The thin gear of a hollow strain wave reducer: it is fixed to the housing while an oval bearing bends it. Zero height is the arm's flat mounting face, in a 110 H7 bore.
- Housing ring: face at 2; 96 H5 register up to 3.5; O-ring 93.5 x 1 mm in a groove with its floor at 4.0. Twelve M4 screws on 103 mm; four M3 threads midway, from 45 degrees, for cap screws from below with heads 5.5 mm across and 3 high. A 3 mm pin end hangs down to 0.4 at radius 51, 285 degrees.
- Bearing: 60.4 mm outside, 6.4 wide, centred at 18.5. It springs the rim 0.32 mm a side there, 0.25 at 15.4 and 0.38 at 21.7.
- Mating gear: 202 internal teeth, tips 63.0 mm, roots 63.9, from 14 to 22. We need 200 teeth, module 0.3.
- A turning ring fills radius 32.5 outward, from height 4.

Torque: 110 N m often, 184 rarely. Two bends a turn at 3,500 rpm, for endless life. 3,000 a year.

Endless bending with torque asks for thin walls in a tough steel. The hat is 42CrMo4, forged and tempered before any cut, since a quench would warp it. It is then turned, drilled, hobbed, ground and polished.

The brim turns outward and is clamped under the housing ring, 2 mm thick at the screws. A 0.4 mm sleeve sees 79 MPa of shear at 184 N m. The diaphragm is 0.22 mm thick, so that it gives as the rim goes oval. A 2.5 mm radius joins the two, where shear peaks at about 124 MPa and the bending adds to it. That knee is the place to test.

The sprung sleeve is a cone, so the teeth sink 0.17 mm toward the mouth and bear over their whole face. A recess 92 mm across and 2.98 mm deep keeps the diaphragm off the arm. The brim's top at 3.2 squeezes the O-ring to 0.8 mm, and a 3.2 mm hole clears the pin.

The brim is too thin to sink the four M3 heads, so they stand 3 mm out of it and would hold the unit off a flat arm. So the arm's designer is asked for four pockets in the mounting face, on 103 mm from 45 degrees, each 6.5 mm across and 3.5 mm deep. They clear the heads by 0.5 mm all round and in depth, and stay 0.25 mm inside the wall of the 110 mm bore. The unit can't be mounted until the arm has them.

The part in build123d (millimetres):

```python
"""Flexspline. Round, as it is cut: in use the bearing springs its rim oval into mesh"""

from math import acos, cos, degrees, pi, radians, sin, tan
from build123d import *

FLANGE_TOP = 2
EDGE, LEAD_IN, SMALL_EDGE, BURR = 0.4, 0.3, 0.2, 0.1
HOUSING_D = 110
BOLTS, BOLT_CIRCLE, BOLT_HOLE = 12, 103, 4.3
SCREWS, SCREW_START = 4, 45  # the unit's own screws, each midway between two bolts
REAR_HOLE = 3.2  # plain: the M3 heads stand out below, in pockets in the arm
REGISTER_D = 96
REGISTER_TOP = 3.2
PILOT_PLAY = 0.004  # ground location fits
PLUG_ANGLE = 285
PIN_AT = 51
FLEX_TEETH = 200
MODULE, PRESSURE_ANGLE = 0.3, 20
SHIFTS, FLEX_TIP_DS = (4.95, 4.72, 4.38), (63, 63.15, 63)  # at the rear, at the balls and at the mouth; hobbed to 0.015 each way over pins
FLEX_BORE, FLEX_TOP = 60.4, 21.7
FLEX_WALL, DIAPHRAGM, FLEX_KNEE = 0.4, 0.22, 2.5  # the wave swings the knee by 230 MPa each way
BAND_FOOT, BAND_REAR, RIM_D = 13.4, 15.4, 62.2
RECESS_D, RECESS_CORNER = 92, 0.6
CAM_TOP = 21.6
CAM_SEAT = 15.4
BALL_Z = (CAM_TOP + CAM_SEAT) / 2


def polar(radius, angle):
    return radius * cos(radians(angle)), radius * sin(radians(angle))


def half_section(points):
    """A closed outline of (r, z), ready to revolve about z."""
    with BuildSketch(Plane.XZ) as section:
        with BuildLine():
            Polyline(*points, close=True)
        make_face()
    return section.sketch


def flex_teeth(shift, tip_d):
    """The outline of the flexspline's teeth, with one on +x. On so many teeth the involute is straight within 3 microns; the root fillets are left out"""
    pressure, root_d = radians(PRESSURE_ANGLE), MODULE * (FLEX_TEETH + 2 * shift - 2.5)

    def half_angle(d):
        at_d = acos(MODULE * FLEX_TEETH * cos(pressure) / d)
        return degrees((pi / 2 + 2 * shift * tan(pressure)) / FLEX_TEETH + tan(pressure) - pressure - tan(at_d) + at_d)

    tooth = [(d, side * half_angle(d)) for d, side in ((root_d, -1), (tip_d, -1), (tip_d, 1), (root_d, 1))]
    return [polar(d / 2, k * 360 / FLEX_TEETH + a) for k in range(FLEX_TEETH) for d, a in tooth]


def tooth_band():
    """The teeth sink from the rear to the mouth, and their tips are relieved toward both ends."""
    with BuildPart() as band:
        for z, shift, tip_d in zip((BAND_REAR, BALL_Z, FLEX_TOP), SHIFTS, FLEX_TIP_DS):
            with BuildSketch(Plane.XY.offset(z)):
                Polygon(*flex_teeth(shift, tip_d), align=None)
        loft(ruled=True)
        Hole(FLEX_BORE / 2 + FLEX_WALL)
    return band.part


r, bore, recess, register = HOUSING_D / 2, FLEX_BORE / 2, RECESS_D / 2, (REGISTER_D - PILOT_PLAY) / 2
sleeve, rim, floor = bore + FLEX_WALL, RIM_D / 2, REGISTER_TOP - DIAPHRAGM
hat_section = half_section([
    (bore, floor), (recess, floor), (recess, EDGE), (recess + EDGE, 0), (r - EDGE, 0), (r, EDGE), (r, FLANGE_TOP - SMALL_EDGE),
    (r - SMALL_EDGE, FLANGE_TOP), (register, FLANGE_TOP), (register, REGISTER_TOP - SMALL_EDGE), (register - SMALL_EDGE, REGISTER_TOP),
    (sleeve, REGISTER_TOP), (sleeve, BAND_FOOT), (rim, BAND_REAR), (sleeve + BURR, FLEX_TOP), (bore + LEAD_IN, FLEX_TOP), (bore, FLEX_TOP - LEAD_IN)])
band = tooth_band()
with BuildPart() as hat:
    revolve(hat_section, Axis.Z)
    for x, z, radius in ((sleeve, REGISTER_TOP, FLEX_KNEE), (bore, floor, FLEX_KNEE + FLEX_WALL), (recess, floor, RECESS_CORNER)):
        fillet(hat.edges().sort_by_distance((0, x, z))[0], radius)
    with Locations((0, 0, FLANGE_TOP)):
        with PolarLocations(BOLT_CIRCLE / 2, BOLTS):
            Hole(BOLT_HOLE / 2)
        with PolarLocations(BOLT_CIRCLE / 2, SCREWS, SCREW_START):
            Hole(REAR_HOLE / 2)
        with PolarLocations(PIN_AT, 1, PLUG_ANGLE):  # takes the end of the housing ring's pin
            Hole(REAR_HOLE / 2)
    add(band)

result = hat.part
```
